The piston of a magnetic air slide is a stack of magnets with one of these at each end. It takes air pressure, carries the seal and the bearing, and clamps the stack.

Measured outward from the stack's end face:

- Tube: 25 mm bore. Metal must not touch it, even after 0.4 mm of wear.
- Stack: end yoke 23.8 mm across.
- Central shaft: 7.97 mm to a shoulder at 12 mm (11.4 mm at the other end), then M6 to about 27 mm, for a nut and a 12 mm washer. No air may pass along it.
- Bearing ring: 21 mm bore, 7 mm long, unsplit.
- Lip seal: needs a groove 19 mm across and 3.5 mm wide.
- Damper: urethane, 9 mm bore, 2 mm thick, under the washer but not crushed by it.
- Proof pressure 1.05 MPa, or 515 N; 4,000 a year.

An unsplit bearing ring can't snap into a groove, so its seat is open towards the stack. The ring slides on from there and the end yoke traps it. The seat is 20.97 mm across and 7.4 mm long, which leaves 0.4 mm of end play. The seal's groove follows at 9 mm, nearer the air.

The body is 24 mm across and clears the tube by 0.5 mm, more than the wear allowed for.

Inside, an 8 mm bore centres the half on the shaft and ends at 12 mm, where one half meets its shoulder. The other shaft end is shorter, so that half stays free to clamp the stack. A gland of 10.4 mm, 2 mm deep at the stack face, takes a 1.5 mm O-ring and stops air along the shaft.

A 9 mm hub stands 2 mm proud, as high as the damper. The washer tightens on metal and only covers the urethane. I turn it from 6061-T6, with all the bearing and seal seats in one chucking.

The model, in CadQuery:

```python
"""Piston half. z = 0 bears on the stack."""

import cadquery as cq

BORE = 25
EDGE = 0.3
LEAD = 0.5
END_PLAY = 0.4  # of what lies trapped between two faces
CORD = 1.5
RING_GROOVE_W = 2
INNER_BORE = 8
HALF_D, HALF_L, HALF_SEAT, HALF_BORE = 24, 14.5, 12, 6.4  # piston half
BAND_BORE = 21
BAND_L = 7
BAND_SEAT_D, BAND_SEAT_L = BAND_BORE - 0.03, BAND_L + END_PLAY
SEAL_GROOVE_D, SEAL_GROOVE_Z, SEAL_GROOVE_W = 19, 9, 3.5
TIE_GLAND_D = INNER_BORE + 1.6 * CORD  # its O-ring stops the air along the tie shaft
HUB_D = 9
DAMPER_T = 2


def groove(inner_d, outer_d, z, width):
    """A groove round the z axis, from z up."""
    return cq.Workplane("XY", origin=(0, 0, z)).circle(outer_d / 2).circle(inner_d / 2).extrude(width)


half = (
    cq.Workplane("XY")
    .circle(HALF_D / 2)
    .extrude(HALF_L)
    .cut(groove(BAND_SEAT_D, BORE, 0, BAND_SEAT_L))
    .cut(groove(SEAL_GROOVE_D, BORE, SEAL_GROOVE_Z, SEAL_GROOVE_W))
    .faces("<Z or >Z")
    .edges()
    .chamfer(LEAD)
)
half = half.faces(">Z").workplane().circle(HUB_D / 2).extrude(DAMPER_T)
half = half.faces(">Z").edges().chamfer(EDGE)
half = half.faces(">Z").workplane().cskHole(HALF_BORE, HALF_BORE + 2 * EDGE, 90)
half = half.faces("<Z").workplane().cskHole(TIE_GLAND_D, TIE_GLAND_D + 2 * EDGE, 90, RING_GROOVE_W)
half = (
    half.faces("<Z")
    .workplane(offset=-RING_GROOVE_W)
    .cskHole(INNER_BORE, INNER_BORE + 2 * EDGE, 90, HALF_SEAT - RING_GROOVE_W)
)

result = half
```
